- Closes the lower end of a door hinge's barrel and completes its ornament. It is removed by hand so that a punch can reach a stuck hinge pin.
- All distances are from the barrel's lower end face.
- Hole: M6 x 0.5, threaded 7 mm deep, with a 5.5 mm core and a mouth chamfered to 6.2 mm. The barrel is 9 mm across.
- The hinge pin's tip stands 7.5 mm inside and turns with the door. It can come 0.2 mm lower and must not touch this part.
- The barrel's upper end shows a collar 8.5 mm across and 2.4 mm high, rising at 25 degrees to a neck, then a flattened ball 8.3 mm across; 9.8 mm in all. The two ends must look a pair.
- Dark bronze look, no white or grey metal under scratches; damp rooms.
- It carries only its own weight. Yearly need: 20,000.

The visible shape is given by the upper end, so the free choices lie in the stem. It is 6 mm long: 1 mm short of the thread's end, so the collar seats first, and 1.5 mm from the pin's tip. With the pin 0.2 mm lower, 1.3 mm remains, and the turning pin cannot work the plug loose.

The part is brass C360, turned from bar with the ball outward, threaded and parted off in one chucking. It is then darkened and lacquered, with the thread left bare.

A relief 5.2 mm across and 1 mm long lets the threading tool run out before the collar, so the collar sits flat on the barrel. A 0.4 mm chamfer starts the fine thread by hand. About 4 mm of full thread remains, some eight turns, ample for a part that holds only itself.

CAD program (CadQuery, mm):

```python
"""Bottom finial. The plug that matches the barrel's upper end, and unscrews to let a punch at the pin.

Origin in the collar's seat, which meets the barrel's lower end face. Drawn ball up; in the hinge the ball hangs down.
"""

from math import cos, radians, sin, sqrt, tan
import cadquery as cq

EDGE_R = 0.3  # broken edge of the collar
STEM_D = 6
FINIAL_H = 9.8
COLLAR_D, COLLAR_H = 8.5, 2.4
SHOULDER_ANGLE = 25  # the collar rises to the neck
NECK_R = 0.4
BALL_D, BALL_Z = 8.3, 6.3
CROWN_R, CROWN_BLEND = 7, 3  # the ball's flattened end
STEM_L, STEM_CHAMFER = 6, 0.4  # the bottom finial's stem
RELIEF_D, RELIEF_L = 5.2, 1  # between its thread and the collar


def finial_section():
    """Half section of collar, neck and ball: x is the radius, y the height."""
    r, ball_r = COLLAR_D / 2, BALL_D / 2
    slope = radians(SHOULDER_ANGLE)

    # the collar's broken edge
    t = EDGE_R * tan((radians(90) - slope) / 2)
    edge_start = (r, COLLAR_H - t)
    edge_end = (r - t * cos(slope), COLLAR_H + t * sin(slope))

    # the neck's arc touches the shoulder and the ball
    apex = COLLAR_H + r * tan(slope) + NECK_R / cos(slope)
    drop = BALL_Z - apex
    reach = ball_r + NECK_R
    run = sqrt(reach**2 - (drop * cos(slope)) ** 2) - drop * sin(slope)
    x, y = run * cos(slope), apex - run * sin(slope)
    neck_start = (x - NECK_R * sin(slope), y - NECK_R * cos(slope))
    neck_end = (x * ball_r / reach, BALL_Z + (y - BALL_Z) * ball_r / reach)

    # the blend's arc touches the ball and the crown from inside
    crown_z = FINIAL_H - CROWN_R
    a, b, d = ball_r - CROWN_BLEND, CROWN_R - CROWN_BLEND, BALL_Z - crown_z
    h = (b**2 - a**2 - d**2) / (2 * d)
    x = sqrt(a**2 - h**2)
    blend_start = (x * ball_r / a, BALL_Z + h * ball_r / a)
    blend_end = (x * CROWN_R / b, crown_z + (d + h) * CROWN_R / b)

    return (
        cq.Workplane("XZ")
        .lineTo(r, 0)
        .lineTo(*edge_start)
        .tangentArcPoint(edge_end, relative=False)
        .lineTo(*neck_start)
        .tangentArcPoint(neck_end, relative=False)
        .tangentArcPoint(blend_start, relative=False)
        .tangentArcPoint(blend_end, relative=False)
        .tangentArcPoint((0, FINIAL_H), relative=False)
        .close()
    )


finial = finial_section().revolve(360, (0, 0, 0), (0, 1, 0))

r, g = STEM_D / 2, RELIEF_D / 2
stem = (
    cq.Workplane("XZ")
    .polyline([(0, 0), (0, -STEM_L), (r - STEM_CHAMFER, -STEM_L), (r, STEM_CHAMFER - STEM_L),
               (r, g - r - RELIEF_L), (g, -RELIEF_L), (g, 0)])
    .close()
    .revolve(360, (0, 0, 0), (0, 1, 0))
)

result = finial.union(stem)
```
